The forearm of our robot leaves the elbow joint at a right angle, and this part makes the corner. Take the point where the two axes cross as datum. The elbow's flange meets you 61.9 mm from it along one axis, the forearm's flange 63.9 mm along the other.

Both flanges are alike: a spigot of Ø66.96, 4.5 mm long, and a V-clamp with its tip at Ø92, flanks at 12° and 2 mm of height at the tip on your side. The clamps are Ø109 outside and start 57.2 and 59.2 mm from the datum. Each flange has a pin head, Ø4 × 5.5, at radius 39.5 on the inner side of the corner. Four wires up to 2.4 mm thick must pass with an easy curve. A hard stop puts 286 Nm through it. We have no furnace for light alloys. We make 3,000 arms a year.

Two tubes welded at a mitre would distort and need straightening, so I cast the corner in one piece. The hollow is Ø104 inside but its mouths are only Ø67, which calls for a sand core. Gravity die casting in A356 allows that, and the foundry delivers it in T6.

Outside, two legs of Ø112.4 meet in a ball cut by a mitre, with a wall of 4.2 mm. The 5 mm roof behind each flange carries the 286 Nm in bending; it is the weak spot, to be tested. The wide hollow leaves the wires free to take their curve.

Only the two ends are machined. Each gets its bore, a 12° flank for the clamp and a face that bears on a 4 mm land at its rim, where the clamp's force resists tipping best. The pin holes are reamed blind in a jig, so that the two joints keep their angle. A powder coat covers the cast skin.

The model, in CadQuery:

```python
"""Bend. The origin lies on the elbow's axis, at the face of the elbow's housing, with z toward the elbow.
The two axes cross at z = -66.8, and from there the forearm's leg runs along +x."""

import math
import cadquery as cq

FOREARM_STEP = 127.8
LEAD_IN = 0.5
POURED = 1.2
VEE_TIP = 2
VEE_H = 2.3
VEE_ANGLE = 12
VEE_LAND, VEE_RELIEF = 4, 0.3  # the faces bear only on a land at their rim

# the elbow's branch
BRANCH_R = 56.2
BRANCH_Z = 61
SEAM = 9.8  # from a shoulder to the next housing
SPIGOT_D = 67
VEE_R = 46  # tip radius
DOWEL_D, DOWEL_L, DOWEL_R = 4, 5.5, 39.5  # diameter of its head, length, from the axis
LIP_TOP = -SEAM / 2  # here the two sides of a seam bear on each other
NECK_R = VEE_R - VEE_H
CAST_LIP_R = VEE_R + POURED

BEND_WALL = 4.2
BEND_R, BEND_LEGS = BRANCH_R, (FOREARM_STEP - BRANCH_Z - SEAM, 59)
BEND_CENTRE_Z = -SEAM - BEND_LEGS[0]
BEND_SEAMS = (
    cq.Location(),
    cq.Location(cq.Plane(origin=(BEND_LEGS[1] + SEAM, 0, BEND_CENTRE_Z), xDir=(0, 0, 1), normal=(1, 0, 0))),
)


def placed(piece, seam):
    return cq.Workplane(obj=piece.val().moved(seam))


def capsule(r, leg, ends):
    """A leg with a ball at its foot; ends: its profile from the axis to the radius r."""
    z = -SEAM - leg
    c = r * math.sqrt(0.5)
    return (
        cq.Workplane("XZ")
        .polyline([(0, z - r), *ends, (r, z)])
        .threePointArc((c, z - c), (0, z - r))
        .close()
        .revolve(360, (0, 0), (0, 1))
    )


def bend_body(r, ends):
    """Two legs that meet in a ball and a mitre; ends: the profile of each from the axis to the radius r."""
    size = 200
    mitre = (
        cq.Workplane("XZ", origin=(0, 0, BEND_CENTRE_Z))
        .polyline([(-size, -size), (size, size), (-size, size)])
        .close()
        .extrude(size, both=True)
    )
    upper, fore = (placed(capsule(r, leg, ends), seam) for seam, leg in zip(BEND_SEAMS, BEND_LEGS))
    return upper.intersect(mitre).union(fore.cut(mitre))


def bend_skin():
    shoulder, end = -SEAM + POURED, LIP_TOP + POURED
    return bend_body(BEND_R, [(0, end + 1.5), (CAST_LIP_R, end), (CAST_LIP_R, shoulder + 0.8), (BEND_R, shoulder - 0.3)])


def bend_core(prints=20):
    r, neck, back = BEND_R - BEND_WALL, SPIGOT_D / 2 - POURED, -SEAM - 2
    return bend_body(r, [(0, prints), (neck, prints), (neck, back), (r - 4, back - 4), (r, back - 8)])


def bend_lip_cut():
    bore, floor = SPIGOT_D / 2, -SEAM - 4
    land, relief = VEE_R - VEE_LAND, LIP_TOP - VEE_RELIEF
    flank = VEE_H * math.tan(math.radians(VEE_ANGLE))
    return (
        cq.Workplane("XZ")
        .polyline([
            (0, floor),
            (bore, floor),
            (bore, relief - LEAD_IN),
            (bore + LEAD_IN, relief),
            (land - VEE_RELIEF, relief),
            (land, LIP_TOP),
            (VEE_R - 0.3, LIP_TOP),
            (VEE_R, LIP_TOP - 0.3),
            (VEE_R, LIP_TOP - VEE_TIP),
            (NECK_R, LIP_TOP - VEE_TIP - flank),
            (NECK_R, -SEAM),
            (BEND_R + 0.5, -SEAM),
            (BEND_R + 0.5, 5),
            (0, 5),
        ])
        .close()
        .revolve(360, (0, 0), (0, 1))
    )


def dowel_hole():
    r, depth = DOWEL_D / 2, DOWEL_L + 0.5
    return (
        cq.Workplane("XZ", origin=(DOWEL_R, 0, LIP_TOP))
        .polyline([(0, 0.5), (r, 0.5), (r, -depth), (0, -depth - 0.3 * DOWEL_D)])
        .close()
        .revolve(360, (0, 0), (0, 1))
    )


bend = bend_skin().cut(bend_core())
for seam in BEND_SEAMS:
    bend = bend.cut(placed(bend_lip_cut(), seam)).cut(placed(dowel_hole(), seam))

result = bend
```
